One of the two pivots of a tilting sewer camera must also let the camera's leads out, 300 a year; positions are millimetres from the head's centre plane. It plugs into a 12 mm bore in the camera barrel, whose side face is at 31 and whose M4 set screw bears at 23, then crosses open water, a 12 × 18 × 4.5 lip seal at 33.8 and a ball bearing of 12 mm bore at 38.5 to 43.5. Outside the bearing it carries a 3 mm thick ring magnet of 12.1 mm bore for an angle sensor, and a nylon tube 7 mm in outside diameter runs through it to protect the leads; gas fills both ends, and a knock can load it with 120 N.

The water between barrel and fork makes this a seal part first. It is turned from 420 stainless, with its seats and O-ring groove in one chucking, and hardened and ground where the lip runs.

A 7 mm bore takes the nylon tube and leaves 2.5 mm of wall, or 1.3 under the O-ring groove at 27.5, which seals the barrel. If a knock bends it there, 120 N × 13.5 mm makes about 25 MPa.

Most of the length is 11.97 mm, so it slides through bearing and seal positions; only the bearing's seat is a full 12. A 17 mm collar, 1 mm thick, stops against the bearing and sets the depth. Beyond it a 3 mm stub centres the magnet.

A flat 0.8 mm deep, 5 mm long, gives the set screw a square seat and keeps its mark below the surface, so the trunnion can be drawn out again. The bore's edges are chamfered for the leads.

The model, in CadQuery:

```python
"""Wire trunnion."""

import cadquery as cq

LEAD_IN = 0.5
SLIP = 0.03  # taken off a shaft for a slip fit
GROOVE = {1.5: (2.1, 1.15)}  # O-ring cord: width and depth of its groove
SMALL_BEARING = (12, 21, 5)
CHEEK_PAD_X = 43.5
TRUNNION_X, TRUNNION_SCREW_X, TRUNNION_RING_X, TRUNNION_BORE = 19.5, 23, 27.5, 7


def shaft_groove(r, z, cord):
    """Section points of an O-ring's groove in a shaft, with z rising."""
    width, depth = GROOVE[cord]
    return [(r, z - width / 2), (r - depth, z - width / 2), (r - depth, z + width / 2), (r, z + width / 2)]


TILT_BEARING_X = CHEEK_PAD_X - SMALL_BEARING[2]


def make_wire_trunnion():
    """Plugs into the barrel with an O-ring, and runs in the cheek's lip seal and bearing."""
    r, slim, collar = SMALL_BEARING[0] / 2, (SMALL_BEARING[0] - SLIP) / 2, CHEEK_PAD_X + 1
    bore, end = TRUNNION_BORE / 2, CHEEK_PAD_X + 4
    section = [
        (bore, TRUNNION_X + 0.5),
        (bore + 0.5, TRUNNION_X),
        (slim - LEAD_IN, TRUNNION_X),
        (slim, TRUNNION_X + LEAD_IN),
        *shaft_groove(slim, TRUNNION_RING_X, 1.5),
        (slim, TILT_BEARING_X - 0.5),
        (r, TILT_BEARING_X),
        (r, CHEEK_PAD_X),
        (8.5, CHEEK_PAD_X),
        (8.5, collar),
        (slim, collar),
        (slim, end - LEAD_IN),
        (slim - LEAD_IN, end),
        (bore + 0.5, end),
        (bore, end - 0.5),
    ]
    pin = cq.Workplane("XZ").polyline(section).close().revolve(360, (0, 0, 0), (0, 1, 0))

    # flat for the barrel's set screw
    flat = cq.Workplane("XY", origin=(0, r - 0.8, TRUNNION_SCREW_X)).box(2 * r, 0.8, 5, centered=(True, False, True))
    return pin.cut(flat)


result = make_wire_trunnion()
```
